Upper housing of a kitchen scale, 50,000 a year, from moulds without side cores. Datum: the load post's axis, heights from the table, front at -y.

- Base: 148 mm wide, y +76 to -129, bowed front, rim at 12 with a 2.2 mm lip inside. Screws come up at (±25, 63.5) from height 39 and (±25, -119) from 13.5.
- A moving 15.4 mm hub passes through the top. The 140 mm square pan above reaches down to 57; rings under it, at radii 15 and 60, reach 55. The outer one may land here under a 50 N lean.
- A circuit board, 136 x 51 mm, falls 27.5 degrees forwards from y -66.3, height 44. Down its slope: display, 64 x 21 mm, at x -26, 32.5 down; 10.8 mm keys at x 20.5, 38 and 55.5, 21 and 42 down, each inside a silicone collar that seals against the housing's inner face.
- A 12 x 6 mm bubble vial at (-58, 58).
- An adapter socket, 9 x 10 mm, right wall, y 38, from height 12.
- Splashes must stay out.

The moving pan fixes the top: a flat deck at 52 mm leaves 3 mm under the rings and 5 mm under the pan's skirt. The hub passes through a 20 mm throat, with over 2 mm all round, and a 3 mm collar keeps a spill on the deck from running in.

It is moulded in ABS, 2.2 mm thick with 1 degree of draft. The panel lies parallel to the board, 9 mm in front of it. A 0.5 mm recess takes a printed film and a further 0.5 mm rebate a clear pane, which leaves 1.7 and 1.2 mm of wall there.

Without side cores, every boss has to stand upright, even those behind the sloping panel; they are cut off at the board's angle. The socket's opening runs down to the seam for the same reason. Case bosses are cored for tapping screws. The vial sits in a blind pocket, so no water passes it.

CAD program (FreeCAD, mm):

```python
"""Cover."""

import math

import FreeCAD as App
import Part
from FreeCAD import Vector

WIDTH, BACK, FRONT = 148, 76, -129
NOSE_R, FRONT_R, BACK_R = 300, 12, 6.5  # in plan
SEAM = 12
DECK = 52
CREASE, SLOPE = -70.5, 27.5  # where the deck ends, and the panel's fall
EDGE_R = 5
CREASE_R = 12
ROLL_R = 14
DRAFT, REVEAL = 1, 0.3  # the reveal is the seam's shadow line
WALL = 2.2
LIP = 2.2
FOOT_D = 25
FOOT_YS = (-102, BACK - FOOT_D / 2)
CASE_X, CASE_ENDS = 25, [(-119, 13.5), (FOOT_YS[1], 39)]  # y, and the height at which pillar and boss meet
CASE_SCREWS = [(s * CASE_X, y, z) for y, z in CASE_ENDS for s in (-1, 1)]
BOSS_D = 6
BOSS_H = 12.7
PILOT_D = 2.3
WEB = 2
LEVEL_AT, LEVEL_D, LEVEL_H = (-58, 58), 12, 6
THROAT_D, COLLAR_H = 20, 3  # the post's opening and its spill collar
SOCKET_FACE, SOCKET_Y, SOCKET_Z = 73.8, 38, SEAM
SOCKET_W = 9
SOCKET_H = 10
SOCKET_AXIS = 5.5
KEEPER_L = 12
SOCKET_PLAY = 0.2
PANEL = App.Placement(Vector(0, CREASE, DECK), App.Rotation(Vector(1, 0, 0), SLOPE))
OVERLAY_W = 137
OVERLAY_TOP = -7
OVERLAY_LOW = -59
OVERLAY_R = 260
RECESS = 0.5
OVERLAY_TOP_R = 6
OVERLAY_LOW_R = 11
WINDOW_AT, WINDOW_W, WINDOW_H, WINDOW_R = (-26, -32.5), 64, 21, 1
PANE_W, PANE_H, PANE_T = WINDOW_W + 6, WINDOW_H + 6, 0.5  # in a rebate under the overlay
KEY_X = 38
KEY_Y = -31.5
KEY_PITCH = 17.5
ROW_PITCH = 21
KEY_D = 10.8
KEYS = [(KEY_X + i * KEY_PITCH, KEY_Y + j * ROW_PITCH / 2) for j in (1, -1) for i in (-1, 0, 1)]
KEY_HOLE = KEY_D + 0.4
BOARD_T = 1.6
BOARD_DEPTH = 9
BOARD_RIB_X, BOARD_RIB_L, CLAMP_X, CLAMP_Y = 66.6, 38, 64.5, -33.3  # the board is clamped on two ribs and three upright bosses
BOARD_SCREWS = [(x, CLAMP_Y) for x in (-CLAMP_X, KEY_X - KEY_PITCH / 2, CLAMP_X)]
BOARD_BOSS = 4.8
BOARD_PILOT = 1.8
CLAMP_AT = PANEL.multVec(Vector(0, CLAMP_Y, -BOARD_DEPTH)) - Vector(0, 0, BOARD_T / math.cos(math.radians(SLOPE)))
TAPER = math.tan(math.radians(DRAFT))


def on_panel(shape, depth=0):
    """Set a shape drawn about the origin on the panel, or below it."""
    shape.Placement = PANEL * App.Placement(Vector(0, 0, -depth), App.Rotation())
    return shape


def boss(d, h, points, draft=-TAPER):
    """Drafted rounds, d across where they start; they run down from there if h is negative, and widen if draft is positive."""
    along = Vector(0, 0, math.copysign(1, h))
    return Part.makeCompound(
        [Part.makeCone(d / 2, d / 2 + abs(h) * draft, abs(h), Vector(*p), along) for p in points]
    )


def pilot(d, h, points):
    """Cored holes for tapping screws."""
    return boss(d, h, points, -TAPER / 2)


def block(length, width, h, spread):
    """An upright block that is larger by spread at its top."""
    ends = []
    for x, y, z in ((length / 2, width / 2, 0), ((length + spread) / 2, (width + spread) / 2, h)):
        ends.append(
            Part.makePolygon(
                [Vector(-x, -y, z), Vector(x, -y, z), Vector(x, y, z), Vector(-x, y, z), Vector(-x, -y, z)]
            )
        )
    return Part.makeLoft(ends, True, True)


def rib(length, width, h, points):
    """Upright ribs that widen towards their root at the top."""
    web = block(length, width, h, 2 * h * math.tan(math.radians(DRAFT / 2)))
    return Part.makeCompound([web.translated(Vector(*p)) for p in points])


def outline(arcs, z=0):
    """A closed wire of arcs (x, y, radius, start and end angle), with straight lines across the gaps."""
    rounds = [Part.makeCircle(r, Vector(x, y, z), Vector(0, 0, 1), a, b) for x, y, r, a, b in arcs]
    edges = []
    for arc, after in zip(rounds, rounds[1:] + rounds[:1]):
        edges.append(arc)
        start = arc.valueAt(arc.LastParameter)
        end = after.valueAt(after.FirstParameter)
        if start.distanceToPoint(end) > 1e-6:
            edges.append(Part.makeLine(start, end))
    return Part.Wire(edges)


def bowed(width, back, front, bow_r, back_r, front_r, inset, z=0):
    """An outline with a straight back and a bowed front."""
    front_x = width / 2 - front_r
    front_y = front + bow_r - math.sqrt((bow_r - front_r) ** 2 - front_x**2)
    back_x, back_y = width / 2 - back_r, back - back_r
    lean = math.degrees(math.asin(front_x / (bow_r - front_r)))
    return outline(
        [
            (0, front + bow_r, bow_r - inset, 270 - lean, 270 + lean),
            (front_x, front_y, front_r - inset, 270 + lean, 360),
            (back_x, back_y, back_r - inset, 0, 90),
            (-back_x, back_y, back_r - inset, 90, 180),
            (-front_x, front_y, front_r - inset, 180, 270 - lean),
        ],
        z,
    )


def plan(inset, z):
    return bowed(WIDTH, BACK, FRONT, NOSE_R, BACK_R, FRONT_R, inset, z)


def fascia(inset):
    return bowed(OVERLAY_W, OVERLAY_TOP, OVERLAY_LOW, OVERLAY_R, OVERLAY_TOP_R, OVERLAY_LOW_R, inset)


def cross_edges(form, z):
    """The edges that run along X at a height, from front to back."""
    found = []
    for edge in form.Edges:
        a, b = edge.Vertexes[0].Point, edge.Vertexes[-1].Point
        if abs(a.y - b.y) < 1e-3 and abs(a.z - z) < 1e-3 and abs(b.z - z) < 1e-3:
            found.append(edge)
    return sorted(found, key=lambda e: e.CenterOfMass.y)


def hood(inset):
    """The cover's solid form, inset from its outside."""
    # the panel rolls off along the overlay's bow
    slope = Part.makeCylinder(
        OVERLAY_R + ROLL_R + 1 - inset, WIDTH, Vector(0, OVERLAY_LOW + OVERLAY_R, -inset - WIDTH)
    )
    rim = max(slope.Edges, key=lambda e: e.CenterOfMass.z)
    slope = on_panel(slope.makeFillet(ROLL_R - inset, [rim]))
    bottom, top = SEAM + REVEAL, DECK - inset
    form = Part.makeLoft([plan(inset, bottom), plan(inset + (top - bottom) * TAPER, top)], True, True)
    form = form.common(slope).Solids[0]
    form = form.makeFillet(CREASE_R - inset, [cross_edges(form, top)[0]])
    return form.makeFillet(EDGE_R - inset, [cross_edges(form, top)[-1]])  # runs all round


def window(width, height):
    x, y = WINDOW_AT
    dx, dy = width / 2 - WINDOW_R, height / 2 - WINDOW_R
    return outline(
        [
            (x + dx, y + dy, WINDOW_R, 0, 90),
            (x - dx, y + dy, WINDOW_R, 90, 180),
            (x - dx, y - dy, WINDOW_R, 180, 270),
            (x + dx, y - dy, WINDOW_R, 270, 360),
        ]
    )


def recess(wire, depth):
    """The room over an outline set below the panel, in the line of draw."""
    return on_panel(Part.Face(wire), depth).extrude(Vector(0, 0, 2))


def socket_room():
    height = SOCKET_H + SOCKET_PLAY
    room = block(10, SOCKET_W + 0.8, height, -2 * height * TAPER)
    return room.translated(Vector(SOCKET_FACE, SOCKET_Y, SOCKET_Z))


def board_seat():
    """The ribs and cored bosses behind the panel, all in the line of draw."""
    low, height = CLAMP_AT.z - BOARD_RIB_L / 4, BOARD_RIB_L
    ribs = [(x, CLAMP_AT.y + 2, low) for x in (-BOARD_RIB_X, BOARD_RIB_X)]
    screws = [(x, CLAMP_AT.y, CLAMP_AT.z) for x, _ in BOARD_SCREWS]
    behind_panel = on_panel(
        Part.makeBox(2 * WIDTH, 2 * WIDTH, BOARD_DEPTH - WALL + 0.1, Vector(-WIDTH, -WIDTH, -BOARD_DEPTH))
    )
    return (
        rib(1, BOARD_RIB_L - 4, height, ribs)
        .fuse(boss(BOARD_BOSS, BOSS_H, screws, TAPER))
        .cut(pilot(BOARD_PILOT, BOSS_H, screws))
        .common(behind_panel)
    )


keeper = rib(  # holds the socket down
    KEEPER_L,
    1,
    DECK - WALL / 2 - SOCKET_Z - SOCKET_H,
    [(SOCKET_FACE - 1.5 - KEEPER_L / 2, SOCKET_Y, SOCKET_Z + SOCKET_AXIS + 4 + SOCKET_PLAY)],
)
rebate = (  # for the base's lip
    Part.Face(plan(WALL / 2, SEAM))
    .extrude(Vector(0, 0, LIP))
    .cut(Part.Face(plan(WALL + 1, SEAM)).extrude(Vector(0, 0, LIP)))
)

cover = (
    boss(BOSS_D, BOSS_H, CASE_SCREWS, TAPER)
    .cut(pilot(PILOT_D, BOSS_H - WEB, CASE_SCREWS))
    .fuse(keeper)
    .common(hood(WALL / 2))
    .fuse(hood(0).cut(hood(WALL)))
    .cut(rebate)
    .cut(socket_room())
)
cover = (
    cover.fuse(boss(THROAT_D + 4, COLLAR_H, [(0, 0, DECK)]))
    .cut(boss(THROAT_D, WALL + COLLAR_H, [(0, 0, DECK - WALL)]))
    .fuse(boss(LEVEL_D + 4, -LEVEL_H - WEB, [(*LEVEL_AT, DECK)]))
    .cut(boss(LEVEL_D + 0.4, -LEVEL_H, [(*LEVEL_AT, DECK)]))
    .fuse(board_seat())
)
key_holes = Part.makeCompound([Part.makeCylinder(KEY_HOLE / 2, WALL, Vector(x, y, -WALL)) for x, y in KEYS])
cover = (
    cover.cut(recess(fascia(-0.3), RECESS))
    .cut(recess(window(PANE_W + 0.6, PANE_H + 0.8), RECESS + PANE_T))
    .cut(on_panel(Part.Face(window(WINDOW_W, WINDOW_H)).extrude(Vector(0, 0, -WALL))))
    .cut(on_panel(key_holes))
)

result = cover.removeSplitter()
Part.show(result)
```
